- Hood over a slide's carriage. It hides the rollers that lift a sealing strip, and keeps their loose axles from walking out sideways.
- Datum: middle of the carriage top's underside; y along the travel, z up.
- Two load rails stand up through it: x 38 to 50 each side, y ±37, faces at z 15.5. The user's plate rests on them and must not touch the hood.
- Four arms, outer faces x ±48.7, M3 threads at y ±58, z 6.
- Axle ends reach x ±48.3.
- Inside: strip up to z 10.6, frames to z 13.7, rollers to y ±77.
- The slide's fixed covers lie at z −1.5.
- At the end stop a strip clamp stands 86 from the datum; the stop can give 7 more.
- Visible, wiped often, clean room. 300 a year.

A thin, smooth, wipeable shell at 300 a year suits sheet: 0.8 mm stainless 304, laser-cut, folded down into six skirts and polished.

The top lies at z 14.5, 1 mm below the load faces, so the user's plate clears it; its underside rests at frame height and stays 3.1 mm above the strip. Two notches let the load rails through with 0.5 mm of play, and they split each long side into two skirts.

At 158 long it leaves 1.2 mm outside the rollers and reaches the strip clamp only when the stop is fully crushed. The side skirts lie on the arms, 0.4 mm from the axle ends, which shuts the axles in without further parts.

The skirts end at z 0, 1.5 mm above the fixed covers. At the corners the side skirt runs on past the end skirt with a 0.2 mm gap, so no welding is needed. The 3.8 holes give the M3 screws room for folding error.

The part in CadQuery (millimetres):

```python
"""Carriage cover. Here z counts from the slide's underside: the brief's datum lies at z 65.5 (SADDLE_TOP)."""

import math
import cadquery as cq

SADDLE_TOP = 65.5
LOAD_RAIL_X = (38, 50)
LOAD_RAIL_L = 74
HOOD_W, HOOD_L, HOOD_Z, HOOD_T, HOOD_R = 99, 158, 80, 0.8, 0.8
HOOD_SCREW_Y, HOOD_SCREW_Z, HOOD_HOLE, HOOD_PLAY, HOOD_GAP = 58, 71.5, 3.8, 0.5, 0.2
ARM_X = HOOD_W / 2 - HOOD_T

HOOD_BEND = HOOD_R + HOOD_T
HOOD_FLAT = (HOOD_W / 2 - HOOD_BEND, HOOD_L / 2 - HOOD_BEND)
HOOD_NOTCH = (LOAD_RAIL_X[0] - HOOD_PLAY, LOAD_RAIL_L / 2 + HOOD_PLAY)


def skirt_section(plane, edge):
    """A bend and its skirt, with the outer face at edge."""
    x, z = edge - HOOD_BEND, HOOD_Z - HOOD_BEND
    outer, inner = HOOD_BEND * math.sqrt(0.5), HOOD_R * math.sqrt(0.5)
    return (
        plane.moveTo(x, HOOD_Z)
        .threePointArc((x + outer, z + outer), (edge, z))
        .lineTo(edge, SADDLE_TOP)
        .lineTo(edge - HOOD_T, SADDLE_TOP)
        .lineTo(edge - HOOD_T, z)
        .threePointArc((x + inner, z + inner), (x, HOOD_Z - HOOD_T))
        .close()
    )


(flat_x, flat_y), (notch_x, notch_y) = HOOD_FLAT, HOOD_NOTCH
skirt = HOOD_Z - HOOD_BEND - SADDLE_TOP

top = (
    cq.Workplane("XY", origin=(0, 0, HOOD_Z))
    .polyline([(0, 0), (notch_x, 0), (notch_x, notch_y), (flat_x, notch_y), (flat_x, flat_y), (0, flat_y)])
    .close()
    .extrude(-HOOD_T)
)
side = skirt_section(cq.Workplane("XZ", origin=(0, flat_y, 0)), HOOD_W / 2).extrude(flat_y - notch_y)
end = skirt_section(cq.Workplane("YZ"), HOOD_L / 2).extrude(flat_x)

# Below the bends the skirts run on and close the corner
side_corner = cq.Workplane("XY", origin=(ARM_X, flat_y, SADDLE_TOP)).box(
    HOOD_T, HOOD_BEND, skirt, centered=False
)
end_corner = cq.Workplane("XY", origin=(flat_x, HOOD_L / 2 - HOOD_T, SADDLE_TOP)).box(
    ARM_X - HOOD_GAP - flat_x, HOOD_T, skirt, centered=False
)
screw_hole = (
    cq.Workplane("YZ", origin=(ARM_X, HOOD_SCREW_Y, HOOD_SCREW_Z))
    .circle(HOOD_HOLE / 2)
    .extrude(HOOD_T)
)

cover = (
    top.union(side)
    .union(end)
    .union(side_corner)
    .union(end_corner)
    .cut(screw_hole)
    .mirror("YZ", union=True)
    .mirror("XZ", union=True)
)

result = cover
```
